Design the mount for a small right-angle gearmotor that drives a toothed belt at the rear of a spray arm. 160 a year.

Datum is the output shaft's axis and the gearbox's face, z up, x forward. The gearbox hangs below, with a 40 mm pilot and four M5 threads at ±18.4 by ±18.4 mm. The pulley above has a 35 mm flange whose underside is at z = 10.5. The belt leaves forward at y = ±17, its lower edge at z = 12.5.

The arm's rear frame stands 34.3 mm behind the axis. Its two M5 screws arrive at y = ±12, z = 4.8. The belt pulls forward with up to 600 N at z = 20, and the gearmotor's weight adds 3.4 N m in the same sense. Housing and hoses leave 32 mm either side of the axis.

Only 10.5 mm lie between gearbox and pulley, so the mount is a flat plate held by its rear edge. In 6061-T6, 9.53 mm thick, it passes 1 mm under the pulley's flange. It is laser-cut, then the pilot is bored, and it stays bare.

The bore is 40.03 mm, a close fit on the pilot, so the shaft's place does not depend on screw clearance. The four M5 screws are countersunk, because the belt passes over the front pair and cap heads would foul it.

The plate is 60 mm wide and reaches 33 mm forward. Belt and weight bend it with 600 x 15.2 mm + 3.4 N m = 12.5 N m. Across the rear screws about 27 mm of metal remain: 12,500 / 409 mm³ = 31 MPa. The two M5 threads in the edge are 10 mm deep and take about 1.6 kN each.

The model, in build123d:

```python
"""Lance drive plate."""

import math
from build123d import *

X = Vector(1, 0, 0)
Z = Vector(0, 0, 1)
P10 = 9.53
P13 = 12.7
PITCH = {3: 0.5, 4: 0.7, 5: 0.8, 6: 1, 8: 1.25, 10: 1.5, 12: 1.75, 16: 2, 20: 1.5}
TAP_DRILL = {3: 2.5, 4: 3.3, 5: 4.2, 6: 5, 8: 6.8, 10: 8.5, 12: 10.2, 16: 14, 20: 18.5}
CLEAR = {3: 3.4, 4: 4.5, 5: 5.5, 6: 6.6, 8: 9, 10: 11, 12: 13.5}
SUNK = 2.24  # ISO 10642 head, in diameters
LEAD_IN = 0.5
SLIP = 0.03
HOUSE_X0 = -897
FRAME_X0 = HOUSE_X0 + P13
FINE_PITCH = 5
FINE_BACK = 1.7
FINE_TEETH = 20
FINE_R = round(FINE_TEETH * FINE_PITCH / math.tau - 0.57, 2)
SLIDER_Y = 34
LANCE_BELT_Y = -SLIDER_Y - FINE_BACK - FINE_R
LANCE_DRIVE_X = -850
LANCE_DRIVE_Z = -46
LANCE_GEARBOX_HOLES = [(u, v) for u in (-18.4, 18.4) for v in (-18.4, 18.4)]  # bolt circle 52
DRIVE_PLATE_SCREWS = [(LANCE_BELT_Y + y, LANCE_DRIVE_Z + P10 / 2) for y in (-12, 12)]
LANCE_PILOT = 40


def spots(axis, level, points):
    """Places that face along axis, on the plane at that level; a point gives the other two coordinates in the order x, y, z."""
    k = [abs(c) for c in axis].index(1)
    return [Plane((*point[:k], level, *point[k:]), z_dir=axis).location for point in points]


DOWN = (Align.CENTER, Align.CENTER, Align.MAX)


def slab(xs, ys, zs, mode=Mode.ADD):
    with Locations((min(xs), min(ys), min(zs))):
        Box(*(abs(b - a) for a, b in (xs, ys, zs)), align=Align.MIN, mode=mode)


def drill(places, d, depth):
    with Locations(*places):
        Cylinder(d / 2, depth, align=DOWN, mode=Mode.SUBTRACT)


def tap(places, m, depth):
    """Blind thread, drilled three pitches deeper."""
    drill(places, m, depth)
    drill(places, TAP_DRILL[m], depth + 3 * PITCH[m])


def cone(places, d):
    with Locations(*places):
        Cone(0, d / 2, d / 2, align=DOWN, mode=Mode.SUBTRACT)


def countersink(places, m, depth):
    drill(places, CLEAR[m], depth)
    cone(places, round(SUNK * m, 1))


def seat(places, d, depth):
    """A bore with its lead-in."""
    drill(places, d, depth)
    with Locations(*places):
        Cone(d / 2 - LEAD_IN, d / 2 + LEAD_IN, 2 * LEAD_IN, align=DOWN, mode=Mode.SUBTRACT)


root = FRAME_X0 - LANCE_DRIVE_X
with BuildPart() as p:
    slab((root, 33), (-30, 30), (0, P10))
    seat(spots(-Z, 0, [(0, 0)]), LANCE_PILOT + SLIP, P10)
    countersink(spots(Z, P10, LANCE_GEARBOX_HOLES), 5, P10)
    tap(spots(-X, root, [(y - LANCE_BELT_Y, P10 / 2) for y, _ in DRIVE_PLATE_SCREWS]), 5, 10)

result = p.part
```
